We need a status light that can be read from across the room, along the back of a small cat toy. The red and green lamps sit on an upright board, face at x −27.2, z 31.9, and shine forward (toward −x). Heights are from the floor, x from the axle, in mm.

The roof above is 1.5 thick and curved: its outside is at z 41.5 at x −14, falling to about 36.8 at x −35.6. It has a slot on the midline from x −35.6 to −8, 2.9 wide with round ends. Your part goes in from below; ribs leave it 3 either side of the midline.

The toy must roll when it lies on its back, so your part may stand no more than 0.2 proud. A cat's paws and weight must not push it in. One per toy, 200,000 a year.

The lamps shine forward and the light is wanted above, so it has to turn a corner. A prism 1.6 mm thick and 4 mm wide hangs 1.3 mm in front of the board. Its foot is cut at 45°. Polycarbonate reflects totally beyond about 39°, so the cut sends the light up into the bar without any coating.

Translucent yellow PC, injection moulded, spreads it along the slot and stands up to claws. The bar fits with 0.1 mm of gap all round. A flange 0.7 mm wider than the slot all round and about 1 mm thick bears on the roof's underside. It gives an area to glue, which must hold the bar against a paw from above.

The top follows the roof's curve 0.15 mm proud, with its edge rounded by the same amount, so an upturned toy still rolls over it.

The part in CadQuery (millimetres):

```python
"""Light bar. Spreads the red and green lamps' light along the back. It stands a little proud, which also unsettles an upturned car."""

import math
import cadquery as cq

EGG_X, AXLE_Z = -14, 17.5
NOSE, RUMP, CROWN, KEEL, FLANK = 39.4, 34.5, 24, 15.5, 20  # from the egg's centre
FULLNESS = {"brow": 1.85, "back": 2.05, "chin": 2.5, "seat": 2.6, "across": 2.65}  # 2 is an ellipse
WALL = 1.5
DRAFT = 0.6
GAP = 0.1  # between mouldings that sit in each other
FLANGE_IN = 2.6
BAR_X0, BAR_X1, BAR_W, BAR_PROUD = -35.6, -8, 2.9, 0.15
LAMP_Z, PRISM_GAP, PRISM_T, PRISM_W = 31.9, 1.3, 1.6, 4
BOARD_T = 1
BOARD_X = -26.2
SLOPE = math.tan(math.radians(DRAFT))


def quarter(behind, above, depth):
    """Half length, half height and fullness of one quarter of the side outline."""
    name = ("back" if behind else "brow") if above else ("seat" if behind else "chin")
    return (RUMP if behind else NOSE) - depth, (CROWN if above else KEEL) - depth, FULLNESS[name]


def oval(angle, fullness):
    c, s = math.cos(math.radians(angle)), math.sin(math.radians(angle))
    r = (abs(c) ** fullness + abs(s) ** fullness) ** (-1 / fullness)
    return r * c, r * s


def roof_z(x, y, depth=0.0):
    """The height of the egg's back at x and y."""
    a, b, n = quarter(x > EGG_X, True, depth)
    m = FULLNESS["across"]
    return AXLE_Z + b * ((1 - abs(y / (FLANK - depth)) ** m) ** (n / m) - abs((x - EGG_X) / a) ** n) ** (1 / n)


def egg(depth=0.0):
    """The skin, or what lies so deep under it: the side outline, lofted from flank to flank."""
    side = []
    for angle in range(-90, 270, 10):
        a, b, n = quarter(angle < 90, 0 < angle < 180, depth)
        c, s = oval(angle, n)
        side.append((a * c, b * s))
    sections = []
    for angle in range(-80, 81, 10):
        size, y = oval(angle, FULLNESS["across"])
        points = [cq.Vector(EGG_X + x * size, y * (FLANK - depth), AXLE_Z + z * size) for x, z in side]
        sections.append(cq.Wire.assembleEdges([cq.Edge.makeSpline(points, periodic=True)]))
    return cq.Solid.makeLoft(sections)


def bar_prism(grow, z0=30, z1=50):
    return (
        cq.Workplane("XY", origin=((BAR_X0 + BAR_X1) / 2, 0, z0))
        .slot2D(BAR_X1 - BAR_X0 + 2 * grow, BAR_W + 2 * grow)
        .extrude(z1 - z0)
    )


def rib(x0, x1, y0, y1, tip, root):
    """An upright rib, or a core blade, of that size at its tip, drafted toward its root."""
    more = 2 * abs(root - tip) * SLOPE
    return (
        cq.Workplane("XY", origin=((x0 + x1) / 2, (y0 + y1) / 2, tip))
        .rect(abs(x1 - x0), abs(y1 - y0))
        .workplane(offset=root - tip)
        .rect(abs(x1 - x0) + more, abs(y1 - y0) + more)
        .loft(ruled=True)
    )


rear = BOARD_X - BOARD_T - PRISM_GAP

# hangs before the lamps, and its 45 degree foot turns their light upward
foot = (
    cq.Workplane("XZ", origin=(rear - PRISM_T / 2, 0, LAMP_Z))
    .polyline([(-PRISM_T, PRISM_T), (-PRISM_T, -PRISM_T), (PRISM_T, -PRISM_T)])
    .close()
    .extrude(PRISM_W, both=True)
)
prism = rib(
    rear - PRISM_T, rear, -PRISM_W / 2, PRISM_W / 2, LAMP_Z - PRISM_T / 2 + 0.1, roof_z(rear, 0, WALL + 0.5)
).cut(foot)

rebate = (
    cq.Workplane("XY", origin=(-40, 0, 25))
    .box(40, 10, 20, centered=(False, True, False))
    .cut(bar_prism(-GAP, 20))
    .cut(egg(WALL + 0.05))
)

bar = (
    bar_prism(0.7)
    .intersect(egg(-BAR_PROUD))
    .cut(egg(FLANGE_IN))
    .union(prism)
    .cut(rebate)
)
bar = bar.faces("%BSPLINE").faces(">Z").edges().fillet(BAR_PROUD)

result = bar
```
